Each sliding door of a delivery robot has a worm gear motor that hangs under a shelf. This bracket joins the two.

Datum: the output shaft is the z axis, the gearbox's mounting face is z 0, and y is up. The gearbox lies behind the face.
- Gearbox: 40 high, M4 threads at x -35 and 13, y ±15; a 13 mm bush round the shaft stands 1 proud.
- Shelf: underside at y 42. M4 screws come down through it at x -31 and 9, z 18.
- A clutch on the shaft starts at z 2.5, 19 across, and grows to 26 across at z 15.5.
- Loads: 1 N m about the shaft, either way, and a motor of 0.43 kg.
- Dry indoor air.
- 4,000 a year.

The clutch sets the sheet: it starts 2.5 mm from the gearbox, so the plate between them can be 2 mm at most. In steel that is ample, and one bend gives both faces. The blank is laser-cut, bent and zinc plated.

The upright face is 62 mm wide and covers all four motor screws with 7 mm beyond their centres. A 14 mm hole clears the bush. The foot turns over the clutch side, where the shelf's screws come down, and ends at z 27. It leaves 27 mm above the clutch's largest diameter.

The shelf's screws are turned from above, so the nuts have to stay put below: two M4 clinch nuts sit in the foot. They stand 40 mm apart, and the door's 1 N m becomes a pull of 1 / 0.04 = 25 N on one screw.

The model, in CadQuery:

```python
"""Motor bracket. In the gear motor's frame: its face is z = 0, and y is up."""

import cadquery as cq

SHAFT_Z = 585
LIFT_MOTOR_HOLES, LIFT_FOOT_HOLES = [(x, y) for x in (-35, 13) for y in (-15, 15)], [(-31, 18), (9, 18)]
SHEET, PLATE = 2, 3
SHELF_Z = 630
SHAFT_DROP = SHELF_Z - PLATE - SHAFT_Z  # the door drives hang so far under the shelf
CLEAR = {3: 3.4, 4: 4.5, 5: 5.5, 6: 6.6, 8: 9, 10: 10.5}  # clearance holes, ISO 273
CLINCH_HOLE = {3: 4.2, 4: 5.4, 6: 8.7}

WORM_BOX_W = 40  # gearbox width
WORM_BOSS = 13  # diameter of the bush round the shaft

start, end = LIFT_MOTOR_HOLES[0][0] - 7, LIFT_MOTOR_HOLES[-1][0] + 7
middle = (start + end) / 2
bottom = -WORM_BOX_W / 2 - 2
inside = SHAFT_DROP - SHEET

# L-shaped sheet, with its bend
bracket = (
    cq.Workplane("YZ", origin=(start, 0, 0))
    .polyline([(bottom, 0), (SHAFT_DROP, 0), (SHAFT_DROP, 27), (inside, 27), (inside, SHEET), (bottom, SHEET)])
    .close()
    .extrude(end - start)
    .edges(cq.selectors.NearestToPointSelector((middle, inside, SHEET)))
    .fillet(SHEET)
    .edges(cq.selectors.NearestToPointSelector((middle, SHAFT_DROP, 0)))
    .fillet(2 * SHEET)
)

# motor screws and shaft bush
bracket = (
    bracket.copyWorkplane(cq.Workplane("XY"))
    .pushPoints(LIFT_MOTOR_HOLES)
    .circle(CLEAR[4] / 2)
    .cutBlind(SHEET)
    .copyWorkplane(cq.Workplane("XY"))
    .circle((WORM_BOSS + 1) / 2)
    .cutBlind(SHEET)
)

# clinch holes in the foot
bracket = (
    bracket.copyWorkplane(cq.Workplane("XZ", origin=(0, SHAFT_DROP, 0)))
    .pushPoints(LIFT_FOOT_HOLES)
    .circle(CLINCH_HOLE[4] / 2)
    .cutBlind(SHEET)
)

result = bracket
```
